- Sits inside the front shell of a robot's waist. It joins the shell to an inner bracket and holds an ultrasonic sensor.
- Datum: the robot's vertical axis; heights from the floor.
- Shell: 3 mm ABS, curved. Its inside is 101 mm ahead of the axis in the middle and about 97 mm at 57 mm to each side. No screw may show outside.
- Bracket: flat front face 88 mm ahead; M4 screws come from behind at ±57 mm, 384 mm high.
- Sensor: two 16 mm cans, 12 mm long, 26 mm apart one over the other, centred 398 mm high, facing two holes in the shell. Its board lies in the bracket face's plane.
- Load: the shell's own weight and knocks from guests.
- 200 a year.

One side is flat and the other must match a curved shell, at only 200 a year. Printing in ABS gives the curve without a tool, and ABS bonds well to the ABS shell. The flat side lies on the printer's bed, so no supports are needed.

A bar 128 x 14 mm spans the two screws. Its front follows the shell with 0.2 mm left for adhesive, so the bond spreads over the whole bar and nothing shows outside.

Threads in printed plastic wear out, so each screw gets a brass insert in a 5 mm hole, 7 mm deep. About 9 mm of depth is available there, which leaves some 2 mm in front.

A 26 x 52 mm boss carries the sensor. Its 16.4 mm bores run right through and leave 4.8 mm of wall at the sides and ends.

CAD program (build123d, mm):

```python
"""Waist block."""

import functools
import math
from build123d import *

WALL = 3
BOND = 0.2
TORSO_ROWS = [(305, 143, 107, 2.8), (390, 140, 104, 2.8), (450, 145, 104, 2.8), (520, 155, 107, 2.8), (600, 167, 112, 2.7), (700, 181, 118, 2.6), (780, 191, 122, 2.5),
              (825, 194, 123, 2.4), (850, 190, 119, 2.4), (871, 174, 108, 2.3), (883, 150, 93, 2.2), (889, 110, 70, 2.1), (893, 32, 24, 2)]
TORSO_DRAFT = 3.5  # each half narrows away from the side seam, to leave its tool
SONAR_Z = 398
SONAR_PITCH = 26
SONAR_CAN = 16
RECESS_Y = 91
HAT_X = 57
HAT_STEP = 14
BLOCK_W = 128
BLOCK_H = 14
SONAR_BOSS = (26, 52)
INSERT_HOLE = 5
INSERT_L = 6
HAT_Y = RECESS_Y - WALL
SIDES = (1, -1)  # left, right
ON_FLOOR = (Align.CENTER, Align.CENTER, Align.MIN)
FRONT = (0, -1, 0)
SONAR_HOLES = [SONAR_Z + i * SONAR_PITCH / 2 for i in SIDES]


def drill(at, along, d, depth):
    """A round hole in the part that is being built."""
    with Locations(Plane(at, z_dir=along)):
        Cylinder(d / 2, depth, align=ON_FLOOR, mode=Mode.SUBTRACT)


def row_at(rows, share):
    """The row at that share of the way, on curves that pass through the given rows and never overshoot them."""
    steps = [math.hypot(b[0] - a[0], max(abs(b[1] - a[1]), abs(b[2] - a[2]))) for a, b in zip(rows, rows[1:])]
    rates = [[(v - u) / h for u, v in zip(a, b)] for a, b, h in zip(rows, rows[1:], steps)]
    slopes = [rates[0], *([2 * p * q / (p + q) if p * q > 0 else 0 for p, q in zip(a, b)] for a, b in zip(rates, rates[1:])), rates[-1]]
    s, k = share * sum(steps), 0
    while k < len(steps) - 1 and s > steps[k]:
        s, k = s - steps[k], k + 1
    t, h = s / steps[k], steps[k]
    return [(1 + 2 * t) * (1 - t) ** 2 * a + t * (1 - t) ** 2 * h * p + t * t * (3 - 2 * t) * b + t * t * (t - 1) * h * q
            for a, b, p, q in zip(rows[k], rows[k + 1], slopes[k], slopes[k + 1])]


def skin_point(rows, share, turn, inset=0.0, draft=0.0):
    """A point of the skin, or that far under it. The draft narrows the section toward the front."""
    def spot(share, turn):
        z, a, b, n = row_at(rows, share)
        c, s = math.cos(turn), math.sin(turn)
        r = (abs(c) ** n + abs(s) ** n) ** (-1 / n)
        return Vector((a + math.tan(math.radians(draft)) * b * r * s) * r * c, b * r * s, z)

    out = (spot(share, turn + 0.01) - spot(share, turn - 0.01)).cross(spot(share + 0.01, turn) - spot(share - 0.01, turn)).normalized()
    return spot(share, turn) - out * inset


def lofted(rows, inset, count, draft=0.0, round_=24):
    """A smooth upright solid through the rows."""
    rings = []
    for i in range(count):
        points = [skin_point(rows, i / (count - 1), math.pi / 2 + 2 * math.pi * k / round_, inset, draft) for k in range(round_)]
        if i in (0, count - 1):
            points = [Vector(p.X, p.Y, points[0].Z) for p in points]
        rings.append(Wire([Edge.make_spline(points, periodic=True, parameters=list(range(round_ + 1)))]))
    return Solid.make_loft(rings)


@functools.cache
def trunk(inset=0):
    return lofted(TORSO_ROWS, inset, 44, TORSO_DRAFT)


z = SONAR_Z
sonar = True

inside = trunk(WALL + BOND)
with BuildPart() as part:
    with BuildSketch(Plane.XZ.offset(HAT_Y)):
        with Locations((0, z - HAT_STEP)):
            RectangleRounded(BLOCK_W, BLOCK_H, 4)
        if sonar:
            with Locations((0, z)):
                RectangleRounded(*SONAR_BOSS, 4)
    extrude(amount=40)
    add(inside, mode=Mode.INTERSECT)
    for s in SIDES:
        drill((s * HAT_X, -HAT_Y, z - HAT_STEP), FRONT, INSERT_HOLE, INSERT_L + 1)
    for h in SONAR_HOLES if sonar else ():
        drill((0, -HAT_Y, h), FRONT, SONAR_CAN + 0.4, 40)

result = part.part
```
